- A robot's wrist cables run through a hollow shaft that spins at up to 2,300 rpm. This part stands still between them and the shaft.
- Datum: a shoulder in a fixed aluminium holder; all positions lie along the axis.
- Holder: bore Ø25.31, 6 mm deep. Behind its shoulder the cables pass a Ø18 hole, 3.2 mm off the axis.
- Spinning shaft, with the reducer's input: bore Ø29, from 7.5 to 235 mm.
- Far end: a steel ring with a Ø25.7 bore from 250.5 to 258.5 mm, then a Ø23.5 lip. The ring turns by ±180°, at up to 273°/s.
- The cables twist and are greased.
- Everything may warm by 50 K; the housing is aluminium.
- 800 a year.

The part is a plain tube, so I saw it from stock: acetal, 25.4 mm outside with a 2 mm wall. Acetal slides well on greased cables and in the steel ring at the far end.

The stock size suits both ends. It presses into the holder with 0.09 mm of interference and runs in the ring with 0.3 mm of play. Both fits need a tube of 25.35 to 25.5 mm outside: at 25.5 mm the play is 0.2 mm, and 50 K takes 0.12 mm of it. Extruded tube can stray further, so the order must state these limits. The spinning shaft stays 1.8 mm away all round. The bore is 21.4 mm, wider than the Ø18 hole that the cables have already passed. But that hole lies off the axis, so on one side the sleeve's end stands 3.2 + 9 − 10.7 = 1.5 mm into it and leaves the cables 16.5 mm.

Length is the point to watch. Acetal grows more than the aluminium housing: 256 × 50 × (110 − 23) × 10⁻⁶ = 1.1 mm. A length of 256 leaves at least 2 mm before the lip, so a warm sleeve doesn't jam.

After sawing, tumbling rounds the edges that the cables touch.

The model, in build123d:

```python
"""Cable sleeve."""

import math
from typing import NamedTuple
from build123d import *

class Motor(NamedTuple):
    """A servo motor with brake and encoder: its flange face is z = 0, its shaft points to +z, its sockets lie on +x."""
    name: str
    frame: float
    pilot: float
    circle: float
    bolt: float
    flange: float
    shaft: float
    shaft_long: float
    key: float
    end_screw: float
    stator: float
    brake: float
    encoder: float
    amps: float
    grams: float
    rpm: int = 3000


class Reducer(NamedTuple):
    """A reducer with its own output bearing. The back of its flange is z = 0; flange, body and output end at those heights."""
    name: str
    flange_d: float
    body_d: float
    output_d: float
    spigot: float
    flange: float
    body: float
    output: float
    bolts: list
    bolt: float
    output_bolts: list
    output_bolt: float
    input_d: float
    grams: float


def polar(r, angle):
    return r * math.cos(math.radians(angle)), r * math.sin(math.radians(angle))


def circle_of(count, d, first=0):
    return [polar(d / 2, first + 360 * k / count) for k in range(count)]


PLAY, WIDE_PLAY = 0.04, 0.1  # taken off a pilot, and off a short wide spigot
JOURNAL = 0.01
SLIDE = 0.02
LEAD = 0.8  # lead-in of each seat
O_GROOVE = (1.6, 2.65)
FLANGE_X = 140
MOTOR_J1 = Motor("2 kW", 130, 110, 145, 8, 13, 22, 55, 6, 6, 125, 35, 25, 9.5, 10500)
MOTOR_WRIST = Motor("400 W", 60, 50, 70, 5, 7, 14, 30, 5, 5, 78, 30, 22, 2.8, 1700)
MOTOR_J6 = Motor("200 W", 60, 50, 70, 5, 7, 11, 25, 4, 4, 56, 26, 19, 1.6, 1200)
REDUCER_J4 = Reducer("hollow strain wave reducer size 32 50:1", 142, 120, 112, 17, 16, 22, 27, circle_of(12, 132, 15), 6, circle_of(12, 100, 15), 5, 45, 4500)
REDUCER_J6 = Reducer("strain wave reducer size 20 50:1, greased for life, flange to order: output 8 x M4 on 44",
                     93, 79, 54, 3, 7, 36, 40, circle_of(8, 84, 22.5), 4, circle_of(8, 44, 22.5), 4, 30, 980)
SPIGOT_J6 = 58
BELT_PITCH = 5
BELT_CORD = 0.57
PULLEY_GAP, PULLEY_HUB, PULLEY_HUB_D, PULLEY_FLANGE, PULLEY_FACE, PULLEY_NOSE = 10, 7.5, 30, 1.5, 10, (28, 2.5)
TEETH_J4, TEETH_J5 = (53, 24, 31), (85, 20, 24)  # belt, driver, driven
MODULE = 1.75
PINION_TEETH = 24
WHEEL_TEETH = 96
PINION_WIDE = 22
WHEEL_WIDE = 16
WHEEL_WEB = 9
WHEEL_BORE = 80
WHEEL_RECESS = 114
PINION_HUB_D, PINION_LONG = 34, MOTOR_J1.shaft_long - PULLEY_GAP + 0.5  # the hub stands on the shaft's shoulder, and the end washer clamps it there
BEARINGS = {"6815": (75, 95, 10), "6810": (50, 65, 7), "6816": (80, 100, 10)}
GLAND_PLATE = (100, 6)
GLAND_BOSS = (64, 54, 18)
GLAND_THREAD = 32
DECK_LOW = 158
TUBE_D, TUBE_BORE, TUBE_PILOT, TUBE_FLANGE, TUBE_TOP = 62, 50.8, 68, (92, 6), 304
TUBE_LEAD = (57.5, 6.2)  # 20 degrees, for the lip seal (ISO 6194)
TUBE_SEAT = 21
LINER_BORE, LINER_HEAD, LINER_LONG = 44, (60, 8), 156  # an acetal liner hangs in the tube and stands out at both ends
J4_MOTOR_X = -14
BRIDGE_X = -21
SHAFT_BORE = 29
SHAFT_D = 37
SHAFT_FLANGE = (70, 6)
SHAFT_X = 146
SLEEVE_D = 25.4
SLEEVE_WALL = 2
SLEEVE_LONG = 256
SLEEVE_SEAT = 25.7
SLEEVE_LIP = 23.5
RING_X, RING_D, ROOT_SPIGOT = 197, 146, (84, 3)
ROOT_X = 214
ADAPTER_D = 94
ADAPTER_THICK = 10
ADAPTER_FLOOR = ADAPTER_THICK - REDUCER_J6.spigot - O_GROOVE[0]  # an O-ring lies under the reducer's spigot
TRUNNION_BORE = 46
TRUNNION_PILOT = 54
TRUNNION_SHOULDER = (86, 7)
TRUNNION_LONG = 26
TOOL_NECK, TOOL_D, TOOL_DISC, TOOL_X = 61, 70, 16, 113
TOOL_SPIGOT, TOOL_RECESS = (63, 6), (31.5, 6)  # ISO 9409-1-50-4-M6: h8 and H7


def pulley_r(teeth):
    return teeth * BELT_PITCH / (2 * math.pi) - BELT_CORD


def stepped(*steps, edge=0.5):
    """Steps (diameter, from, to) as a profile whose free corners are chamfered; a negative edge makes it a bore."""
    points, out = [], math.copysign(1, edge)
    for k, (d, low, high) in enumerate(steps):
        r = d / 2
        points += [(r - edge, low), (r, low + abs(edge))] if k == 0 or out * (d - steps[k - 1][0]) > 2 else [(r, low)]
        points += [(r, high - abs(edge)), (r - edge, high)] if k == len(steps) - 1 or out * (d - steps[k + 1][0]) > 2 else [(r, high)]
    return points


def bored(*steps):
    return stepped(*steps, edge=-0.5)


def pulley_shape(teeth, nose):
    r, face = pulley_r(teeth), PULLEY_HUB + PULLEY_FLANGE
    top = face + PULLEY_FACE
    steps = [(PULLEY_HUB_D, 0, PULLEY_HUB), (round(2 * r + 6), PULLEY_HUB, face), (2 * r, face, top)] + nose * [(PULLEY_NOSE[0] + 0.06, top, top + PULLEY_NOSE[1])]
    return stepped(*steps, edge=0.3), bored((MOTOR_WRIST.shaft, 0, steps[-1][2]))


BELT_X = PULLEY_GAP + PULLEY_HUB + PULLEY_FLANGE  # from a motor's flange to the teeth of its pulley
SHAFT_JOURNAL_R = (BEARINGS["6810"][0] + JOURNAL) / 2
SHAFT_SEAT, SHAFT_TEETH = SHAFT_X - BRIDGE_X, SHAFT_X - J4_MOTOR_X + BELT_X
RING_THICK, TOOL_LONG = ROOT_X - RING_X, FLANGE_X - TOOL_X
RING_FLOOR = RING_THICK - ROOT_SPIGOT[1] - 1
FLANGE_R, NOSE_R = 21.5, PULLEY_NOSE[0] / 2
SHAPES = {
    "cable tube": (stepped((TUBE_FLANGE[0], -TUBE_FLANGE[1], 0), (TUBE_PILOT - PLAY, 0, TUBE_SEAT),
                           (TUBE_D, TUBE_SEAT, TUBE_TOP - DECK_LOW))[:-2] + [(TUBE_D / 2, TUBE_TOP - DECK_LOW - TUBE_LEAD[1]), (TUBE_LEAD[0] / 2, TUBE_TOP - DECK_LOW)],
                   stepped((TUBE_BORE, -TUBE_FLANGE[1], TUBE_TOP - DECK_LOW), edge=-1.5)),
    "tube liner": (stepped((TUBE_BORE + 0.08, -LINER_LONG, 0), (LINER_HEAD[0], 0, LINER_HEAD[1]), edge=1),
                   [(LINER_BORE / 2 + 1.5, -LINER_LONG), (LINER_BORE / 2, 4 - LINER_LONG), (LINER_BORE / 2, 0), (LINER_BORE / 2 + 1.5, 5), (LINER_BORE / 2 + 5, LINER_HEAD[1])]),
    "pinion": (stepped((PINION_HUB_D, 0, PINION_LONG - PINION_WIDE), (MODULE * (PINION_TEETH + 2), PINION_LONG - PINION_WIDE, PINION_LONG)), bored((MOTOR_J1.shaft, 0, PINION_LONG))),
    "centre wheel": (stepped((MODULE * (WHEEL_TEETH + 2), 0, WHEEL_WIDE)), bored((WHEEL_BORE, 0, WHEEL_WEB), (WHEEL_RECESS, WHEEL_WEB, WHEEL_WIDE))),
    "gland plate": (stepped((GLAND_PLATE[0], 0, GLAND_PLATE[1]), edge=1) + [(GLAND_BOSS[0] / 2, GLAND_PLATE[1]), (GLAND_BOSS[1] / 2, GLAND_BOSS[2])],
                    bored((GLAND_THREAD, 0, GLAND_BOSS[2]))),
    "J4 ring": (stepped((RING_D, 0, RING_THICK)),
                bored((REDUCER_J4.output_d, 0, 3), (SLEEVE_SEAT, 3, RING_FLOOR - 2), (SLEEVE_LIP, RING_FLOOR - 2, RING_FLOOR), (ROOT_SPIGOT[0], RING_FLOOR, RING_THICK))),
    "J4 shaft": (stepped((SHAFT_FLANGE[0], 0, SHAFT_FLANGE[1])) + [(SHAFT_D / 2, SHAFT_FLANGE[1]), (SHAFT_D / 2, SHAFT_SEAT - 26), (26.5, SHAFT_SEAT - 4), (26.5, SHAFT_SEAT),
                 (SHAFT_JOURNAL_R, SHAFT_SEAT), (SHAFT_JOURNAL_R, SHAFT_SEAT + 8), (pulley_r(TEETH_J4[2]), SHAFT_SEAT + 9),
                 (pulley_r(TEETH_J4[2]), SHAFT_TEETH + PULLEY_FACE)], bored((SHAFT_D, 0, 3), (SHAFT_BORE, 3, SHAFT_TEETH + PULLEY_FACE))),
    "cable sleeve": (stepped((SLEEVE_D, 0, SLEEVE_LONG), edge=0.4), stepped((SLEEVE_D - 2 * SLEEVE_WALL, 0, SLEEVE_LONG), edge=-0.4)),
    "pulley 20": pulley_shape(TEETH_J5[1], False),
    "pulley 24": pulley_shape(TEETH_J5[2], True),
    "pulley flange": ([(FLANGE_R - 0.5, 0), (FLANGE_R, 0.5), (FLANGE_R, PULLEY_NOSE[1])], [(NOSE_R + 0.3, 0), (NOSE_R, 0.3), (NOSE_R, PULLEY_NOSE[1])]),
    "trunnion": (stepped((TRUNNION_PILOT - PLAY, -4, 0), (TRUNNION_SHOULDER[0], 0, TRUNNION_SHOULDER[1]), (BEARINGS["6816"][0] + JOURNAL, TRUNNION_SHOULDER[1], TRUNNION_LONG)),
                 stepped((TRUNNION_BORE, -4, TRUNNION_LONG), edge=-1.5)),
    "J6 adapter": (stepped((ADAPTER_D - WIDE_PLAY, 0, ADAPTER_THICK)), bored((MOTOR_J6.pilot, 0, ADAPTER_FLOOR), (SPIGOT_J6, ADAPTER_FLOOR, ADAPTER_THICK))),
    "tool flange": (stepped((TOOL_NECK, 0, TOOL_LONG - TOOL_DISC), (TOOL_D, TOOL_LONG - TOOL_DISC, TOOL_LONG - TOOL_SPIGOT[1]),
                            (TOOL_SPIGOT[0] - SLIDE, TOOL_LONG - TOOL_SPIGOT[1], TOOL_LONG), edge=LEAD),
                    bored((REDUCER_J6.output_d, 0, 3), (8, 3, TOOL_LONG - TOOL_RECESS[1]), (TOOL_RECESS[0], TOOL_LONG - TOOL_RECESS[1], TOOL_LONG))),
}


def blank(name):
    outside, bore = SHAPES[name]
    with BuildSketch(Plane.XZ) as half:
        Polygon(*outside, *bore[::-1], align=None)
    revolve(half.sketch, Axis.Z)


with BuildPart() as part:
    blank("cable sleeve")

result = part.part
```
